The ceiling of an air shower is a thin sheet over an 800 mm wide chamber, with a similar sheet above it as a lid. Two ribs between them keep both flat. Datum: the ceiling's centre, x across the chamber, y through the doors.
- Clear height between ceiling and lid: 97.6 mm. Both sheets are 1.21 mm stainless and run to walls at y ±500.
- The ribs stand at y ±170, parallel to x. The lid rests on them and must lift off freely.
- Cabinets support the ceiling beyond x ±408. Cables cross beyond x ±440, so the ribs must end before that.
- Room for each rib: 130 to 230 mm from the centre. A lamp and its plug lie inside that, cables outside.
- Load: the weight of both sheets, 95 Pa each.
- −5 to 45 °C, up to 85% humidity.
- 600 a year.

Without ribs the ceiling would be one field 800 mm by about a metre, and 1.21 mm sheet sags visibly over that. Two ribs cut the middle field to 340 mm.

Each is a channel folded from 1.21 mm stainless 304, like the ceiling it is welded to. It is 97.6 mm high and fills the space, so the lid lies on its upper leg and needs no support of its own. The legs are 25 mm wide: the lower one takes the welds, the upper one gives the lid a flat seat. They reach only 195 mm from the centre and leave the cables their room.

A rib carries a strip about 335 mm wide of both sheets: 190 × 0.335 = 64 N/m. With a second moment near 227,000 mm⁴ it sags by about 0.01 mm over 800 mm, so thin sheet is ample. The 800 mm length ends 8 mm short of the cabinets' support and 40 mm short of the cables.

The model, in build123d:

```python
"""Roof rib. The origin is on the web's back, at half the length and height; it stands at y = 170 from the ceiling's centre, midway between ceiling and lid.
The legs point outward, to y = 195. The other rib is the same, turned half round about the vertical through the ceiling's centre."""

import math
from functools import cache
from build123d import *

SKIN = 1.21
WIDTH = 1400
CABINET = 300
ROOF_H = 100
WALL_X = WIDTH / 2 - CABINET
ROOF_LIP = 25


def span(size, middle=0):
    return middle - size / 2, middle + size / 2


def outline(plane, corners):
    """A closed sketch through (u, v) or (u, v, radius)."""
    points = [Vector(c[0], c[1]) for c in corners]
    turns = []
    for k, (point, corner) in enumerate(zip(points, corners)):
        radius = corner[2] if len(corner) > 2 else 0
        back, on = (points[k - 1] - point).normalized(), (points[(k + 1) % len(points)] - point).normalized()
        if radius:
            half = math.acos(back.dot(on)) / 2
            leg = radius / math.tan(half)
            turns.append([point + back * leg, point + (back + on).normalized() * (radius / math.sin(half) - radius), point + on * leg])
        else:
            turns.append([point])
    with BuildSketch(plane) as sketch:
        with BuildLine():
            for before, turn in zip(turns[-1:] + turns, turns):
                Line(before[-1], turn[0])
                if len(turn) > 1:
                    ThreePointArc(*turn)
        make_face()
    return sketch.sketch


def folded(plane, path, t):
    """The section of a sheet that lies on the left of a path. Inside radii are t, or a corner's third number."""
    points = [Vector(p[0], p[1]) for p in path]
    ways = [(b - a).normalized() for a, b in zip(points, points[1:])]
    near, far = [], []
    for k, (point, corner) in enumerate(zip(points, path)):
        a, b = ways[max(k - 1, 0)], ways[min(k, len(ways) - 1)]
        across = point + Vector(-a.Y - b.Y, a.X + b.X) * (t / (1 + a.dot(b)))
        inside, turn = corner[2] if len(corner) > 2 else t, a.cross(b).Z
        radii = (0, 0) if abs(turn) < 1e-9 else (inside + t, inside) if turn > 0 else (inside, inside + t)
        near.append((point.X, point.Y, radii[0]))
        far.append((across.X, across.Y, radii[1]))
    return outline(plane, near + far[::-1])


def prism(sketch, axis, ends, mode=Mode.ADD):
    """Extrudes a sketch that lies on a main plane from one place on the axis to another."""
    way = Vector(*(float(axis == a) for a in "XYZ"))
    extrude(sketch.moved(Location(way * ends[0])), amount=ends[1] - ends[0], dir=way, mode=mode)


def channel(plane, height, leg, t):
    """A channel's section: the web's back on the sketch's second axis, the legs toward its first."""
    return folded(plane, [(leg, height / 2), (0, height / 2), (0, -height / 2), (leg, -height / 2)], t)


@cache
def make_roof_rib():
    with BuildPart() as rib:
        prism(channel(Plane.YZ, ROOF_H - 2 * SKIN, ROOF_LIP, SKIN), "X", span(2 * WALL_X))
    return rib.part


result = make_roof_rib()
```
